- Inside each finger of an artificial hand, foam is moulded round a bendable wire with a smooth nylon coat, 4.3 mm across.
- When a tight glove is pulled off, it drags the foam toward the fingertip. This part must stop the foam from sliding along the wire.
- It sits between the knuckle and the middle joint, where the wire may bend; it mustn't stiffen the wire or feel like a lump.
- The finger's skin comes as close as 5.8 mm to the wire's axis.
- Four a hand, 6,000 a year.

The foam needs a shoulder to push against, so a plain ring is enough. With a 4.3 mm bore it slides on to the coat and is glued there. At 7.5 mm outside it offers the foam a shoulder of 30 mm² on each face, and still leaves about 2 mm of foam under the skin at the thinnest place.

A hard collar would be felt through so little foam. I use a soft TPE, and keep the ring to 1.5 mm along the wire, so that it takes up almost none of the length that bends.

The section is the same all the way through, so the rings are sliced from extruded tube. That needs no mould, and the square faces that the cut leaves are the shoulders I want. The pull of the glove isn't known, so the grip has to be proved by pulling one off.

The part in FreeCAD (millimetres):

```python
"""Foam anchor."""

import FreeCAD as App
import Part
from FreeCAD import Vector

COAT_D = 4.3
ANCHOR_D, ANCHOR_T = 7.5, 1.5


def make_foam_anchor(bored=True):
    base = Vector(0, 0, -ANCHOR_T / 2)
    anchor = Part.makeCylinder(ANCHOR_D / 2, ANCHOR_T, base)
    if bored:
        bore = Part.makeCylinder(COAT_D / 2, ANCHOR_T + 2, base - Vector(0, 0, 1))
        anchor = anchor.cut(bore)
    return anchor


result = make_foam_anchor()
Part.show(result)
```
